This is the outer joint of a robot's finger; 240 a year. It turns on the end of the finger's first segment and carries the fingertip.

Origin: the joint's axis, which runs along y. The finger points along −z, with its gripping side toward −x.
- First segment: it ends in a tongue 8 mm thick and 6 mm in radius, with a free-running 3 mm pin.
- Link: a thin steel link bends this joint as the finger closes. It lies beside the finger, from y = 7.8 to 9, and acts on a 2 mm stud at x = −4, z = −3.3. The tongue is cut away where the stud crosses it.
- Fingertip: it starts at z = −13 and has a pocket of 5.2 × 6.2 mm, 7.5 deep.

The tip presses with 4.5 N at peak when the finger is straight and about 10 N when it is shut, for which the link pulls up to 100 N. The finger should look slim beside its neighbours, which are 20 mm apart.

At 100 N the stud is what loads this part, so I check its holes first. The link pulls outside the ears, and the nearer one takes about 121 N. With 3.2 mm of ear on a 2 mm stud that is 19 MPa, which sintered nylon carries. Nylon also keeps the fingers light, and prints the fork and spigot in one.

The body is 15 mm wide and rounded to 7 mm about the pin. A slot of 8.6 mm leaves the tongue 0.3 mm on each side and 1 mm at its end.

Both holes are 0.1 mm under size, 2.9 and 1.9 mm, so the grooved pin and the stud grip here while the tongue turns freely on the pin. The stud runs through both ears, so it can't tilt under the link's one-sided pull.

Below, a 5 × 6 mm spigot, 7 long, is glued into the fingertip. Being oblong, it also keeps the tip from turning. The tip still fits half a turn round, so whoever glues it must first see that its gripping side is toward −x.

The part in CadQuery (millimetres):

```python
"""Finger knuckle."""

import math
import cadquery as cq

r = 7
half = 7.5
tongue = 4
stub = 13
lever = (-4, -3.3)
pin = 1.5
stud = 1
bite = 0.1

# The flanks run from the corners of the foot tangentially into the round head
angle = math.atan2(-stub, r - 1) + math.acos(r / math.hypot(r - 1, stub))
x, z = r * math.cos(angle), r * math.sin(angle)

slot = cq.Workplane("XY", origin=(0, 0, -r)).box(20, 2 * (tongue + 0.3), r + 10, centered=(True, True, False))
peg = cq.Workplane("XY", origin=(0, 0, -stub - 7)).box(5, 6, 7, centered=(True, True, False))

knuckle = (
    cq.Workplane("XZ")
    .moveTo(1 - r, -stub)
    .lineTo(r - 1, -stub)
    .lineTo(x, z)
    .threePointArc((0, r), (-x, z))
    .close()
    .extrude(half, both=True)
    .cut(slot)
    .union(peg)
)

holes = (
    cq.Workplane("XZ")
    .circle(pin - bite / 2)
    .pushPoints([lever])
    .circle(stud - bite / 2)
    .extrude(half + 1, both=True)
)

result = knuckle.cut(holes)
```
